Two a year are needed of a part that moves and locks the idler of a steering belt. The idler's shaft stands on an 8 mm deck, over a slot 9 mm wide that lets it shift 4 mm inward or outward from its middle position. An M8 × 30 screw comes up from below into the shaft's foot, which needs about 10 mm of thread engaged. An M5 adjusting screw comes in from a side plate: its axis lies 6 mm under the deck, and its tip stands 12 mm outboard of the idler's middle position. The side plate's inner face is 33 mm outboard of that position. At peak steering torque the belt pulls the idler inward with about 1,000 N.

The part has to be a washer for the M8 screw and a nut for the M5 one. A single 6061 block does both, laser-cut from 12 mm plate, then drilled and tapped. The thickness follows from the screws: 12 mm of plate and 8 mm of deck leave 10 mm of the M8 × 30 in the shaft, and the M5 thread lies at mid-thickness, 6 mm down.

The plate is 26 mm wide and bridges the 9 mm slot. It reaches 22 mm outboard of the M8 hole, so the M5 screw has 10 mm of thread in the middle position, 6 mm fully inward and 14 mm fully outward, where 7 mm still remain to the side plate. If the M8 joint slipped, the M5 screw would carry 1,000/14.2 = 70 MPa. It also keeps the plate from turning while the M8 is tightened.

CAD program (CadQuery, mm):

```python
"""Nut plate."""

import cadquery as cq

PITCH = {3: 0.5, 4: 0.7, 5: 0.8, 6: 1.0, 8: 1.25}  # ISO metric coarse
CLEAR = {3: 3.4, 4: 4.5, 5: 5.5, 6: 6.6, 8: 9}  # ISO 273 medium
NUT_PLATE = (26, 22, 12)

# under a blind thread lies its core hole
thread = cq.Workplane("XZ", origin=(0, NUT_PLATE[1], NUT_PLATE[2] / 2))
tapped = (
    thread.circle(5 / 2).extrude(14)
    .union(thread.circle(5 / 2 - PITCH[5] / 2).extrude(14 + 3 * PITCH[5]))
)

result = (
    cq.Workplane("XY", origin=(0, -NUT_PLATE[0] / 2, 0))
    .box(NUT_PLATE[0], NUT_PLATE[0] / 2 + NUT_PLATE[1], NUT_PLATE[2], centered=(True, False, False))
    .edges("|Z").fillet(3)
    .faces(">Z").workplane(origin=(0, 0, 0)).hole(CLEAR[8])
    .cut(tapped)
)
```
